This hood covers the motor and electronics on a pipettor's carriage. It goes on from the front and is wiped with 70% ethanol. From the head's middle, at its underside: x back, y left, z up.

- Side plates end at y = ±62, M4 threads at x = 48.5, z = 125. The front wall's underside is z = -6, M3 threads at x = -54.5, y = ±35.
- The motor reaches z = 170; a sensor reaches y = 72 at x = -25, z = 26. The tower starts at x = 73.
- A 20 mm square load cell, centred at z = 14, passes out in front untouched, with a 4 mm and a 1.5 mm lead along its left side. Its cover needs a flat at x = -97, with screws at y = ±9, z = -5.
- The head works downward and leaves to the right, behind a cover from x = -56.5 to 70, up to z = 105, outer face y = -77.
- On top, at x = -21: a 66 mm button with three 7 mm posts on a 24 mm radius, and a 12 mm switch.

300 a year; most of 60,000 euros of tooling may go here and to the side cover.

A large closed shape with bulges, a button bezel and screw channels justifies a mould even at 300 a year. PC-ABS V0 is flame retardant, as a cover over electronics should be.

The hood is open at the back, so one core forms the inside and draws out that way. The core's 0.5° draft makes the side walls grow from 2.8 mm at the back to about 4 mm near the nose. The left bulge's wall is 0.5 mm thinner: 2.3 mm at the back, 3.4 mm at its front end.

The sides stand at y = ±70, which leaves 5 mm to the side plates for spacers under the M4 screws. The sensor would hit a flat side, so the left side bulges to y = 77. The right bulge is open for the side cover, with 0.4 to 0.5 mm round it. Below the head the floor is open too.

The load cell passes through a 31 x 27 mm window with at least 3 mm all round; contact would falsify its reading. Two channels in the front floor reach up to the front wall and hide their screw heads.

Ethanol may crack the plastic round its screws; that is to be tested.

The part in build123d (millimetres):

```python
"""Hood."""

from functools import cache
from math import cos, radians, sin, tan
from build123d import *

TOWER_HALF = 70
HEAD_END = 56
WALL_IN = 47
WALL_OUT = 62
WALL_LOW = -6
HOOD_NOSE, HOOD_CORNER, HOOD_FLAT, HOOD_BACK, HOOD_LOW, HOOD_TOP, FLAT_TOP = -101, -84, -97, 70, -12.5, 189, 150
SKIN = 3
CORE_DRAFT = 0.5
BULGE_Y, COVER_FRONT, COVER_LOW, COVER_TOPS = 77, -56.5, -14, (97, 102.5, 105)
HOOD_BOLT = (48.5, 125)
HOOD_FEET = [(-54.5, -35), (-54.5, 35)]
BUTTON_X = -21
BUTTON_D = 66
BUTTON_POSTS = [(24 * cos(radians(a)), 24 * sin(radians(a))) for a in (60, 180, 300)]
ARM_SCREWS = [(-9, -5), (9, -5)]
HANDLE_Z = 32
UP = (0, 0, 1)
DOWN = (0, 0, -1)
FRONT = (-1, 0, 0)
RIGHT = (0, -1, 0)
LEFT = (0, 1, 0)
CLEAR = {3: 3.4, 4: 4.5, 5: 5.5}
CUT = Mode.SUBTRACT


def xy(points, z, at=(0, 0)):
    return [(at[0] + x, at[1] + y, z) for x, y in points]


def xz(points, y):
    return [(x, y, z) for x, z in points]


def yz(points, x, at=0):
    return [(x, y, at + z) for y, z in points]


def seats(points, way=UP):
    return [Location(Plane(p, z_dir=way)) for p in points]


def block(x0, x1, y0, y1, z0, z1, mode=Mode.ADD):
    with Locations(((x0 + x1) / 2, (y0 + y1) / 2, (z0 + z1) / 2)):
        Box(abs(x1 - x0), abs(y1 - y0), abs(z1 - z0), mode=mode)


def bosses(points, way, d, length, mode=Mode.ADD):
    """Rounds that end at the points, where their faces look along way."""
    with Locations(*seats(points, way)):
        Cylinder(d / 2, length, align=(Align.CENTER, Align.CENTER, Align.MAX), mode=mode)


def holes(points, way, d, depth):
    bosses(points, way, d, depth, CUT)


def countersinks(points, way, m, depth):
    with Locations(*seats(points, way)):
        CounterSinkHole(CLEAR[m] / 2, 1.12 * m, depth, 90)


def outline(points, plane=Plane.XY):
    """A polygon; a third number rounds that corner."""
    with BuildSketch(plane) as s:
        with BuildLine():
            Polyline([p[:2] for p in points], close=True)
        make_face()
        for x, y, r in (p for p in points if len(p) == 3):
            fillet(s.vertices().sort_by_distance((x, y, 0))[0], r)
    return s.sketch


def pad(x0, x1, y0, y1, r, plane=Plane.XY):
    return outline([(x0, y0, r), (x1, y0, r), (x1, y1, r), (x0, y1, r)], plane)


def turned(profile):
    with BuildPart() as p:
        revolve(outline(profile, Plane.XZ), Axis.Z)
    return p.part


def hood_plan():
    with BuildSketch(Plane.XY.offset(HOOD_LOW)) as s:
        with BuildLine():
            ThreePointArc((HOOD_CORNER, TOWER_HALF), (HOOD_NOSE, 0), (HOOD_CORNER, -TOWER_HALF))
            Polyline((HOOD_CORNER, -TOWER_HALF), (HOOD_BACK, -TOWER_HALF), (HOOD_BACK, TOWER_HALF), (HOOD_CORNER, TOWER_HALF))
        make_face()
        fillet(s.vertices().group_by(Axis.X)[0], 6)
    return s.sketch


def cover_outline(grow, y, spare=0):
    x, (z0, z1, z2) = COVER_FRONT - grow, (z + 0.75 * grow for z in COVER_TOPS)
    with BuildSketch(Plane.XZ.offset(-y)) as s:
        with BuildLine():
            ThreePointArc((x, z0), (5, z1), (HOOD_BACK + spare, z2))
            Polyline((HOOD_BACK + spare, z2), (HOOD_BACK + spare, COVER_LOW - spare), (x, COVER_LOW - spare), (x, z0))
        make_face()
        fillet(s.vertices().sort_by_distance((x, z0, 0))[0], 6 + grow / 2)
    return s.sketch


def skin(x):
    """The hood's wall thickens toward the nose by the draft of its core."""
    return SKIN + (HOOD_BOLT[0] - x) * tan(radians(CORE_DRAFT))


def nose_flat(w):
    extrude(outline([(HOOD_NOSE - 1, COVER_LOW), (HOOD_FLAT + w, COVER_LOW), (HOOD_FLAT + w, FLAT_TOP + w), (HOOD_NOSE - 1, FLAT_TOP + w + 0.5)], Plane.XZ), 60, both=True, mode=CUT)


@cache
def hood_room():
    """The inside, which draws out to the back; a bay lies behind each bulge."""
    def drafted(half, low):
        return [pad(skin(x) - half, half - skin(x), low + skin(x), HOOD_TOP - skin(x), 1.5, Plane.YZ.offset(x)) for x in (HOOD_NOSE, HOOD_BACK + SKIN)]

    def bay(s):
        return [cover_outline(8.5, s * (TOWER_HALF - 5), SKIN), cover_outline(0.5, s * (BULGE_Y - 2), SKIN)]
    with BuildPart() as bays:
        loft(bay(1))
        loft(drafted(BULGE_Y + 0.5, 2 * COVER_LOW), mode=Mode.INTERSECT)
        loft(bay(-1))
    with BuildPart() as p:
        loft(drafted(TOWER_HALF, HOOD_LOW - 1.5))
        extrude(Pos(SKIN, 0, 0) * hood_plan(), HOOD_TOP - HOOD_LOW, UP, mode=Mode.INTERSECT)
        nose_flat(SKIN)
        block(COVER_FRONT - 1, HOOD_BACK + SKIN, 4.5 - TOWER_HALF, TOWER_HALF - 4.5, COVER_LOW - SKIN, 0)
        add(bays.part)
    return p.part


with BuildPart() as feet:  # two channels in its floor that screw under the front wall
    for x, y in HOOD_FEET:
        loft([pad(y - 6 - k, y + 6 + k, HOOD_LOW, WALL_LOW + 0.1 + k, 1, Plane.YZ.offset(at)) for at, k in ((HOOD_FLAT + 2, 0.5), (x + 5.5, 0))])
    block(-WALL_OUT - 0.2, -WALL_IN, -HEAD_END, HEAD_END, WALL_LOW, 0, CUT)
with BuildPart() as p:
    extrude(hood_plan(), HOOD_TOP - HOOD_LOW, UP)
    fillet(p.edges().group_by(Axis.Z)[-1].sort_by(Axis.X)[:-1], 3)
    nose_flat(0)
    for s in (-1, 1):
        loft([cover_outline(9.5, s * (TOWER_HALF - 1)), cover_outline(3, s * BULGE_Y)])
    with Locations((BUTTON_X, 0, HOOD_TOP)):
        add(turned([(BUTTON_D / 2 + 0.6, 0), (BUTTON_D / 2 + 6, 0), (BUTTON_D / 2 + 3.5, 5, 2), (BUTTON_D / 2 + 0.7, 5)]))
    add(hood_room(), mode=CUT)
    extrude(cover_outline(0.5, 2 - BULGE_Y, SKIN), 2, RIGHT, mode=CUT)
    add(feet.part)
    for x, y in HOOD_FEET:
        extrude(pad(HOOD_FLAT + 4, x + 3.2, y - 3.6, y + 3.6, 1.5, Plane.XY.offset(HOOD_LOW)), 3, taper=2, mode=CUT)
    holes(xy(HOOD_FEET, HOOD_LOW), DOWN, CLEAR[3], 7)
    for way in (LEFT, RIGHT):
        countersinks(xz([HOOD_BOLT], way[1] * TOWER_HALF), way, 4, 4)
    extrude(pad(-15.5, 15.5, 1, HANDLE_Z - 4, 2, Plane.YZ.offset(HOOD_FLAT)), SKIN, mode=CUT)
    holes(yz(ARM_SCREWS, HOOD_FLAT), FRONT, 3.2, SKIN)
    holes(xy(BUTTON_POSTS, HOOD_TOP, (BUTTON_X, 0)), UP, 8, 5)
    holes([(BUTTON_X, 0, HOOD_TOP)], UP, 12, 5)

result = p.part
```
